The caddy's push handle is a closed loop, moulded as a channel that is open to the rear. Design the piece that closes it, so that hands meet no edges or ribs.

Coordinates are x from the centre line and z up from the post's top. The loop's outer edge runs through (±60, 118), (±228, 146), (±184, 307) and (0, 314), with corners of 80, 58, 52 and 900 mm radius. Its window runs through (±176, 186), (±152, 276) and (0, 282), with 26, 22 and 900. The channel's rim slants rearward by 29° as it rises, and at z = 122 it lies 12 mm behind the middle of the post's depth. A zigzag rib, 2.8 mm thick, braces the lower bar and reaches up to the rim; it passes the lower bosses through (±126, 190), (±146, 128) and (±180, 200).

Four bosses for 4.2 mm screws stand at (±150, 162) and (±150, 292), square to the post, and end 5 mm below the rim. The user pulls with 65 N at the top bar. Outdoor use, wet hands, 5,000 a year.

Hands close round this piece, so its outside has to be smooth and its screws out of reach. I make it a flat ring in PP, 3 mm thick along the post's front-to-rear direction, that follows the loop's outline and window and lies on the slanted rim. It covers the channel but hardly stiffens it against twisting, since four screws up to 300 mm apart pass little shear along the seam. The channel and its zigzag rib have to take the 65 N pull without it.

Left plain, the outer face would end in edges that hands feel: because of the slant, the one along the top of the top bar would be as sharp as about 62°. I round the outer face's edges, along the outline and the window, to 1.5 mm. At 62° the rounding takes 1.5 / tan 31° = 2.5 mm of the ring's 3 mm, and so it ends short of the rim. The mouths of the screw wells would be as sharp on their lower side, and I round them to 0.5 mm.

At each boss a round well, 14 mm outside and 9 mm inside, reaches 5 mm below the rim and lands on the boss. Its floor is 2.5 mm thick with a 4.6 mm hole. The screw's seat then lies 5.5 mm below the outer face, and a head about 3.5 mm high stays sunk.

The wells point along the post's front-to-rear direction, like the bosses, and so does the mould's draw. The parting follows the slanted rim, and no slides are needed.

CAD program (build123d, mm):

```python
"""Caddy handle back."""

import math
from build123d import *

WALL = 3
THIN = 2.5
DRAFT = 1
CLEAR = 4.6
WELL = 10  # a screw well is 4 mm wider than this outside, and its bore 1 mm narrower
POST = [(37, -20), (53, -5), (54, 10), (53, 14), (47, 20)]  # half of the post's section
LOOP_LEAN, LOOP_Z, LOOP_DEEP = 29, 122, 28
LOOP = [(60, LOOP_Z - 4, 80), (228, 146, 58), (184, 307, 52), (0, 314, 900)]
LOOP_WINDOW = [(176, 186, 26), (152, 276, 22), (0, 282, 900)]
LOOP_SCREWS = [(s * x, z) for s in (1, -1) for x, z in ((150, 162), (150, 292))]
EDGE_R, MOUTH_R = 1.5, 0.5  # rounding of the outer face along outline and window, and at the wells' mouths
SPACE = {"x": lambda u, v, w: Vector(w, u, v), "y": lambda u, v, w: Vector(u, w, v), "z": lambda u, v, w: Vector(u, v, w)}


def tan(degrees):
    return math.tan(math.radians(degrees))


def rect(u0, u1, v0, v1, r=0):
    return [(u0, v0, r), (u1, v0, r), (u1, v1, r), (u0, v1, r)]


def both(half):
    """The corners of a half outline, and their mirror images about u = 0."""
    return half + [(-p[0], *p[1:]) for p in half[::-1] if p[0]]


def outline(corners, axis, level, inset=0.0):
    """A closed wire through corners (u, v, radius) across an axis, drawn in by inset."""
    flat = [Vector(*c[:2]) for c in corners]
    hand = math.copysign(1, sum(a.cross(b).Z for a, b in zip(flat, flat[1:] + flat[:1])))
    turns = []
    for k, (corner, p) in enumerate(zip(corners, flat)):
        a, b = (p - flat[k - 1]).normalized(), (flat[(k + 1) % len(flat)] - p).normalized()
        p += Vector(-a.Y - b.Y, a.X + b.X) * (hand * inset / (1 + a.dot(b)))
        if len(corner) > 2 and corner[2]:
            r, half = max(corner[2] - inset * math.copysign(1, hand * a.cross(b).Z), 0.3), math.acos(a.dot(b)) / 2
            turns.append([p - a * r * math.tan(half), p + (b - a).normalized() * r * (1 / math.cos(half) - 1), p + b * r * math.tan(half)])
        else:
            turns.append([p])
    turns = [[SPACE[axis](p.X, p.Y, level) for p in turn] for turn in turns]
    edges = []
    for turn, after in zip(turns, turns[1:] + turns[:1]):
        edges += [Edge.make_three_point_arc(*turn)] if len(turn) > 1 else []
        edges += [Edge.make_line(turn[-1], after[0])] if (after[0] - turn[-1]).length > 1e-5 else []
    return Wire(edges)


def prism(corners, axis, a, b, draft=0.0, inset=0.0):
    """An outline extruded along an axis from a to b; it narrows toward b by the draft."""
    if not draft:
        return Solid.extrude(Face(outline(corners, axis, a, inset)), SPACE[axis](0, 0, b - a))
    return stack(corners, axis, [(a, inset), (b, inset + abs(b - a) * tan(draft))])


def stack(corners, axis, levels):
    """An outline carried through levels (place on the axis, inset)."""
    return Solid.make_loft([outline(corners, axis, *level) for level in levels], ruled=True)


def block(x0, x1, y0, y1, z0, z1):
    return prism(rect(x0, x1, y0, y1), "z", z0, z1)


def peg(axis, at, a, b, d, draft=0.0):
    """A round pin along an axis, d across at a; it narrows toward b by the draft."""
    foot = Plane(SPACE[axis](*at, a), z_dir=SPACE[axis](0, 0, b - a))
    return Solid.make_cone(d / 2, d / 2 - abs(b - a) * tan(draft), abs(b - a), foot) if draft else Solid.make_cylinder(d / 2, abs(b - a), foot)


def leaning(shape):
    """Slants a shape of the loop back from the post, and keeps its draw along y."""
    return shape.transform_geometry(Matrix([[1, 0, 0, 0], [0, 1, tan(LOOP_LEAN), -LOOP_Z * tan(LOOP_LEAN)], [0, 0, 1, 0], [0, 0, 0, 1]]))


LOOP_FRONT = POST[0][1] + 4


def loop_y(z, depth):
    return LOOP_FRONT + depth + (z - LOOP_Z) * tan(LOOP_LEAN)


def outer_edges(mouths):
    """The outer face's edges at the wells' mouths, or else those along outline and window."""
    middles = [(e, e @ 0.5) for e in back.edges()]
    return [e for e, p in middles if abs(p.Y - loop_y(p.Z, LOOP_DEEP + WALL)) < 0.01 and mouths == any(math.dist((p.X, p.Z), at) < WELL for at in LOOP_SCREWS)]


a = LOOP_FRONT + LOOP_DEEP
with BuildPart() as back:
    add(leaning(prism(both(LOOP), "y", a, a + WALL, DRAFT) - prism(both(LOOP_WINDOW), "y", a, a + WALL, -DRAFT)))
    add([peg("y", at, loop_y(at[1], LOOP_DEEP - 5), loop_y(at[1], LOOP_DEEP + 5), WELL + 4, -DRAFT) - leaning(block(-250, 250, a + 1, 99, 100, 350)) for at in LOOP_SCREWS])
    add([peg("y", at, loop_y(at[1], LOOP_DEEP - 5 + THIN), loop_y(at[1], 50), WELL - 1, -DRAFT) for at in LOOP_SCREWS] + [peg("y", at, 0, 150, CLEAR) for at in LOOP_SCREWS], mode=Mode.SUBTRACT)
    fillet(outer_edges(False), EDGE_R)  # hands close round these
    fillet(outer_edges(True), MOUTH_R)

result = back.part
```
